Both eyes of the robot's head tilt together and pan separately. The cradle carries the eyes and their pan servos. Datum is the tilt axis at the head's middle: x left, y back, z up.

A tilt servo, fixed to the head, ends at x 8.5. Its 4 mm spline reaches on to x 13 and is the only support. The eyeballs are 26 mm across, centred at x ±34 on the tilt axis. Each hangs on the spline of its pan servo, which points down. Those servos are 20 × 7.5 mm, with their axes 4 mm from the front end. Their ears bear upward at z 18.5, with holes at y −6.3 and 18.3.

Tilt is ±20°, pan ±30°, and servo torque is 0.18 N·m. Keep it light. Twenty a year.

The eyes must turn about their own centres, or they would wander in their sockets. So the tilt axis passes through them, and everything else sits above: a deck from z 18.5 to 23.5, which leaves 5.5 mm over the eyeballs.

Each end of the deck widens to a 13 mm pad with a pocket for a pan servo. The servo comes in from below, and the 5 mm deck takes the thread of a 2.2 mm tapping screw. A 10 × 5 mm upright leads down to the tilt servo. One support is enough, because only small servos and eyes hang on it, and their weight is centred just 12 mm to one side.

The upright's hole is printed small and reamed to 3.8 mm, so the 4 mm spline cuts its own grip. A hole left as printed would vary too much for that, so it is drawn at 3.6 mm, with 0.2 mm left for the reamer. The teeth bite 0.1 mm deep, over 3.5 mm of length. The servo's 0.18 N·m puts 90 N on them, some 13 MPa with 20 teeth, and PA12 yields at about 48 MPa. In a hole reamed to 3.96 mm they would bite only 0.02 mm deep, and at 64 MPa the cradle could slip on the spline. Sintered PA12 keeps the cradle light and in one piece.

The model, in build123d:

```python
"""Eye cradle."""

import math
from collections import namedtuple
from build123d import *

X, Y, Z = Vector(1, 0, 0), Vector(0, 1, 0), Vector(0, 0, 1)
PLAY = 0.3  # round a servo in its pocket
METRIC = {2: (0.4, 2.4, 3.8), 3: (0.5, 3.4, 5.5), 4: (0.7, 4.5, 7), 5: (0.8, 5.5, 8.5), 6: (1, 6.6, 10)}
PILOT = {2.2: 1.7, 2.9: 2.3}  # tapping screws in PA12
REAMING = 0.2  # left in the spline's printed hole for the reamer
Servo = namedtuple("Servo", "length width near down up ears ear pitch across hole top")
EYE_SERVO = Servo(20, 7.5, 4, 12, 4.5, 29, 1.5, 24.5, 0, 2.4, 9)
SPLINE_SEAT = 3.8  # an eye servo's spline cuts its own teeth in it, 0.1 deep; drawn round
EYE_AT, EYEBALL = (34, -84, 0), 26


def at(origin, z, y=None):
    """A frame with its z, and as nearly as can be its y, along the given ways."""
    z = Vector(z).normalized()
    y = Vector(y) if y is not None else (Y if abs(z.Y) < 0.9 else Z)
    return Plane(origin, x_dir=y.cross(z), z_dir=z).location


def point(frame, *p):
    return (frame * Pos(Vector(*p))).position


def way(frame, v):
    return point(frame, v) - frame.position


def join(*solids):
    add(list(solids), clean=False)


def cut(*solids):
    add(list(solids), mode=Mode.SUBTRACT, clean=False)


def block(x0, x1, y0, y1, z0, z1):
    return Solid.make_box(abs(x1 - x0), abs(y1 - y0), abs(z1 - z0), Plane((min(x0, x1), min(y0, y1), min(z0, z1))))


def rod(a, b, d):
    a, b = Vector(a), Vector(b)
    return Solid.make_cylinder(d / 2, (b - a).length, Plane(a, z_dir=b - a))


def outline(corners):
    """A face through corners (u, v) or (u, v, radius)."""
    spots, arcs = [Vector(c[0], c[1]) for c in corners], []
    for k, (corner, p) in enumerate(zip(corners, spots)):
        radius = corner[2] if len(corner) > 2 else 0
        a, b = (spots[k - 1] - p).normalized(), (spots[(k + 1) % len(spots)] - p).normalized()
        half = math.acos(max(-1, min(1, a.dot(b)))) / 2
        arcs.append([p + a * (radius / math.tan(half)), p + (a + b).normalized() * (radius / math.sin(half) - radius), p + b * (radius / math.tan(half))] if radius else [p])
    edges = []
    for arc, following in zip(arcs, arcs[1:] + arcs[:1]):
        if len(arc) == 3:
            edges.append(Edge.make_three_point_arc(*arc))
        if (following[0] - arc[-1]).length > 1e-6:
            edges.append(Edge.make_line(arc[-1], following[0]))
    return Face(Wire(edges))


def prism(axis, corners, start, end):
    """An outline extruded along an axis; its corners are (y, z), (x, z) or (x, y)."""
    plane, along = {"x": (Plane.YZ, X), "y": (Plane.XZ, Y), "z": (Plane.XY, Z)}[axis]
    return Solid.extrude(Pos(along * start) * (plane * outline(corners)), along * (end - start))


def turned(profile):
    """An outline of (diameter, z) revolved about z."""
    return Solid.revolve(Plane.XZ * outline([(c[0] / 2, *c[1:]) for c in profile]), 360, Axis.Z)


def flipped(corners):
    return [(-c[0], *c[1:]) for c in corners]


def both(corners):
    """Half an outline, continued by its mirror image."""
    return corners + [c for c in flipped(corners)[::-1] if c[0]]


def holes(mouths, along, d, depth, kind="drill", through=True, sink=0, bore=None):
    """Drilled, reamed or tapped holes; sink is a countersink's diameter, bore a counterbore's diameter and depth."""
    mouth = [(sink, 0), (d, (sink - d) / 2)] if sink else [(bore[0], 0), bore, (d, bore[1])] if bore else [(d, 0)]
    core, run_out = (d - METRIC[d][0], 1.6 * METRIC[d][0]) if kind == "tap" else (d, 0)
    floor = [(0, depth)] if through else [*([(core, depth), (core, depth + run_out)] if run_out else []), (0, depth + run_out + 0.18 * core)]
    tool = turned([(0, 0), *mouth, (d, depth), *floor])
    cut(*[at(p, along) * tool for p in mouths])


def spline_seat(mouth, along, depth, through=True):
    """A hole that is printed small, and reamed to grip an eye servo's spline."""
    holes([mouth], along, SPLINE_SEAT - REAMING, depth, "ream", through)


def pilots(mouths, along, size=2.9, depth=9):
    cut(*[rod(p, Vector(p) + along * depth, PILOT[size]) for p in mouths])


def ear_holes(servo, frame, z=0):
    middle = servo.length / 2 - servo.near
    return [point(frame, x, middle + y, z) for x in sorted({-servo.across / 2, servo.across / 2}) for y in (-servo.pitch / 2, servo.pitch / 2)]


def servo_seat(servo, frame, size, depth=8):
    cut(frame * block(-servo.width / 2 - PLAY, servo.width / 2 + PLAY, -servo.near - PLAY, servo.length - servo.near + PLAY, -servo.down - 1, 1))
    pilots(ear_holes(servo, frame), way(frame, -Z), size, depth)


TILT_SERVO_SEAT = at((4, EYE_AT[1], 0), X, Y)
PAN_SERVO_SEATS = [at((x, 0, EYEBALL / 2 + 5.5), -Z, Y) for x in (EYE_AT[0], -EYE_AT[0])]

hub, deck = TILT_SERVO_SEAT.position.X + EYE_SERVO.up + 1, PAN_SERVO_SEATS[0].position.Z
with BuildPart() as cradle:
    join(prism("x", both([(5, -5, 4.9), (5, deck + 5)]), hub, hub + 5), block(-30, 30, -5, 5, deck, deck + 5))
    join(*[block(s * EYE_AT[0] - 6.5, s * EYE_AT[0] + 6.5, -8.5, 21, deck, deck + 5) for s in (-1, 1)])
    for seat in PAN_SERVO_SEATS:
        servo_seat(EYE_SERVO, seat, 2.2)
    spline_seat((hub, 0, 0), X, 5)

result = cradle.part.clean()
```
